Two wing panels of a solar aeroplane are lined up by a loose titanium pin, 8 mm across and 54 long, and this seat holds one half of it on a panel's 4 mm plywood end rib. Behind the rib, in line with the pin, an upright plywood web, 3 thick and 76 deep, leads the seat's moment to the next rib. Taking the point where the pin's axis meets the rib's outer face as datum, the axis points outward and 1° down, the pin's middle lies 39.5 mm out, which is the border with the other panel's seat, and the rib has two 6.2 mm holes 20 mm ahead of and behind the datum. Wing twist of 700 N m, 520 mm from the spar, can put 1,350 N up or down on the pin at its middle, in air down to -70 °C; six seats are made a year.

The load acts 39.5 mm off the rib, so the seat is a short cantilever: 1,350 N × 39.5 mm = 53 N m at its root. A cone, 9 mm in radius at its tip and 16 where it meets its flange, sees about 13 MPa there and where its bore ends, which PA12 carries.

A flange 64 mm across and 10 thick spreads that moment over the glue, with 2 MPa at its rim. It bends at about 24 MPa beside the cone, where PA12 breaks near 48. At 3 thick it would bend at about 180 MPa, so the pull would stay close to the cone and could peel the glue. Two 6 mm pilots, 3.5 deep, set the place and stay inside the 4 mm rib.

The bore is 8.3 wide, so the pin slides in by hand. It is blind and ends 27.3 from the joint's middle, which keeps the pin captive with 0.3 to spare. A chamfer leads the pin in, and the tip stops 0.5 short of the border with the other seat.

Powder printing makes the 1° tilt free. For six a year, a mould or a skew machining set-up would not pay.

CAD program (CadQuery, mm):

```python
"""Inner pin seat. Two pilots locate it on its rib. Its bore is round; the other panel's seat has a slot, which lets the pin find it along the chord and still holds it up and down."""

import math
import cadquery as cq

LEAD_IN = 0.5
DROOP = 2
JOINT = 40  # from a panel's end to the middle of the joint
PLY = 4
DRAG_Z = -30
DRAG_PIN = (8, 54)
PIN_SEAT = (20, 32, 10)  # radii of cone and flange; the flange's thickness, which spreads the pin's moment over the glue
SEAT_PILOTS = (6, 40)
SEAT_PLAY = 0.3


def turned(*corners):
    """A half section (radius, z), revolved about z."""
    return cq.Workplane("XZ").polyline(corners).close().revolve(360, (0, 0, 0), (0, 1, 0))


INNER_KINK = DROOP / 2


def pin_frame(kink):
    """Seen from an end rib's face at the drag pin: the middle of the joint, with z along the pin."""
    k = math.radians(kink)
    along = cq.Vector(0, math.cos(k), math.sin(k))
    origin = along * (-JOINT * math.cos(k) - DRAG_Z * math.sin(k))
    return cq.Plane(origin=origin, xDir=(1, 0, 0), normal=along).location


kink = INNER_KINK

frame, d, deep = pin_frame(kink), DRAG_PIN[0] + SEAT_PLAY, DRAG_PIN[1] / 2 + SEAT_PLAY

cone = turned((0, 0.5), (9, 0.5), (PIN_SEAT[0], JOINT + 8), (0, JOINT + 8))
beyond_rib = cq.Workplane("XY").box(100, 100, 100, centered=(True, False, True))
flange = cq.Workplane("XZ").circle(PIN_SEAT[1]).extrude(PIN_SEAT[2])
pilots = (
    cq.Workplane("XZ")
    .rarray(SEAT_PILOTS[1], 1, 2, 1)
    .circle(SEAT_PILOTS[0] / 2)
    .extrude(LEAD_IN - PLY)
)
# the bore, with a 45 degree lead-in at its mouth
bore = turned((0, 0), ((d + 3) / 2, 0), (d / 2, 1.5), (d / 2, deep), (0, deep))

seat = (
    cq.Workplane(obj=cone.val().moved(frame))
    .cut(beyond_rib)
    .union(flange)
    .union(pilots)
    .cut(cq.Workplane(obj=bore.val().moved(frame)))
)

result = seat
```
